This piece joins a bought drive wheel to a gearmotor's shaft on an indoor robot. Datum: the shaft's shoulder, distances outward along the axis.

- Shaft: 12 mm, 26 long from the shoulder, with a 4 × 4 × 20 parallel key from 3 to 23 and an M5 thread in its end for a screw and washer.
- Wheel: 6 mm web with its inner face at 21, centre bore 24, four 5.5 mm holes on a 42 circle; the rim inside is 118 across.
- Torque 8 N m both ways, with the brake's jolts.
- Radial load up to 400 N at 24.
- The wheel must come off without disturbing the shaft joint.
- Dry indoor use; 200 a year.

Torque has to pass from a key to four screws within a short length, so the hub is a turned sleeve with a flange, in 6061-T6, with a broached keyway.

At 8 N m the key pushes with 8 / 0.006 = 1,330 N. Over its 16 mm of straight side and the 1.5 mm that stands in the hub, that is about 56 MPa, which the aluminium bears.

The sleeve is 26.5 mm long, 0.5 mm more than the shaft, so the end screw clamps the hub against the shoulder and not the washer against the shaft. The 56 mm flange lies behind the web, its face at 21 mm. Its four M5 threads use the full 8 mm of thickness, and the wheel's screws go in from outside, so a worn wheel comes off alone. Beyond the flange, a 23.96 mm spigot centres the web and takes the radial load off the screws.

The model, in CadQuery:

```python
"""Wheel hub."""

import cadquery as cq

TRACK = 440
WHEEL_WEB = 6
HUB_X, HUB_L, HUB_D, HUB_FLANGE, HUB_FLANGE_T, WHEEL_PCD = 196, 26.5, 24, 56, 8, 42
SHAFT = 12
KEY = 4
KEYWAY = 1.8

HUB_SEAT = (TRACK - WHEEL_WEB) / 2 - HUB_X

flange = cq.Workplane("XY", origin=(0, 0, HUB_SEAT)).circle(HUB_FLANGE / 2).extrude(-HUB_FLANGE_T)
keyway = cq.Workplane("XY").box(SHAFT / 2 + KEYWAY, KEY, 3 * HUB_L, centered=(False, True, True))  # keyway to DIN 6885

hub = (
    cq.Workplane("XY")
    .circle(HUB_D / 2 - 0.02)
    .extrude(HUB_L)
    .union(flange)
    .faces(">Z")
    .workplane(origin=(0, 0, 0))
    .hole(SHAFT)
    .faces("<Z or >Z")
    .edges()
    .chamfer(0.5)
    .cut(keyway)
    .faces(">Z")
    .workplane(origin=(0, 0, 0))
    .polarArray(WHEEL_PCD / 2, 45, 360, 4)
    .hole(5)
)

result = hub
```
